The extractor plate of an ion source gets its 410 V from a pin well below it, and this part makes the connection, past a can at 320 V; 600 a year. With x and y from the axis and heights from the header's air face, the 2.38 mm pin stands at x 8.06, y -3.34 and ends at 14.4 mm, the plate has a 0.8 mm hole at x 13, y -4.73 with its upper face at 38.0 mm, and the can is 23 mm across, from 16.8 to 29.0 mm high. A loose alumina tube, 2.4 mm outside, 0.8 mm inside, 23 mm long and 0.4 g, must stay on the connection and cover it all along the can, through 30 g knocks and a 150 °C bake in vacuum, and the connection must not push the plate out of line.

Almost no current flows here, so the wire can be thin. I use 0.4 mm nickel, which is soft enough to form by hand, welds to steel and withstands the bake. Its 25 mm upright pushes back sideways with at most 12 x 207,000 x 0.00126 / 25³ = 0.2 N per mm, too little to shift a clamped plate.

The hole lies in line with the side of the pin, so the whole lead stays in one plane and needs a single bend. It starts 1 mm inside the pin's centre, slopes up and outwards across the pin's side to a knee at 12.8 mm height and rises straight through the hole, ending level with the plate's upper face.

The alumina tube rests on the knee. This is 4 mm below the can's lower edge, so the tube covers the wire from 12.8 to 35.8 mm, past the can's full height. The plate closes the way out above. In a sideways knock half of the tube's 0.12 N bears on the knee, 5.7 mm from the pin: 0.06 x 5.7 / 0.0063 = 54 MPa, against about 100 MPa yield for soft nickel.

The model, in build123d:

```python
"""Plate lead. Its z = 0 lies 14.2 mm below the header's air face; x and y are from the axis."""

from build123d import *

PIN_D = 2.38
PIN_CIRCLE = 17.45
PIN_STEP = 45
PIN_ANGLE = {n: -90 + (n - 0.5) * PIN_STEP for n in range(1, 9)}
PLATE_T = 0.76
LEAD_WIRE, LEAD_X, OVERHANG = 0.4, 13, 1
WASHER_T = 1.2
PLATE_LEAD_Z = 23.5
PLATE_KNEE_Z = 27
CARRIER_Z = 53.4
PLATE_Z = CARRIER_Z - WASHER_T - PLATE_T
WIRE_BEND = 1.5


def polar(radius, angle, z=0):
    return Vector(radius, 0, z).rotate(Axis.Z, angle)


def pin_at(n, z=0):
    return polar(PIN_CIRCLE / 2, PIN_ANGLE[n], z)


LEAD_Y = pin_at(2).Y - (PIN_D + LEAD_WIRE) / 2
PLATE_LEAD = [Vector(pin_at(2).X - OVERHANG, LEAD_Y, PLATE_LEAD_Z), Vector(LEAD_X, LEAD_Y, PLATE_KNEE_Z),
              Vector(LEAD_X, LEAD_Y, PLATE_Z + PLATE_T)]


def round_wire(path, d):
    with BuildPart() as wire:
        with BuildSketch(Plane(path @ 0, z_dir=path % 0)):
            Circle(d / 2)
        sweep(path=path)
    return wire.part


points = PLATE_LEAD
d = LEAD_WIRE

with BuildLine() as path:
    FilletPolyline(*points, radius=WIRE_BEND * d)

result = round_wire(path.wire(), d)
```
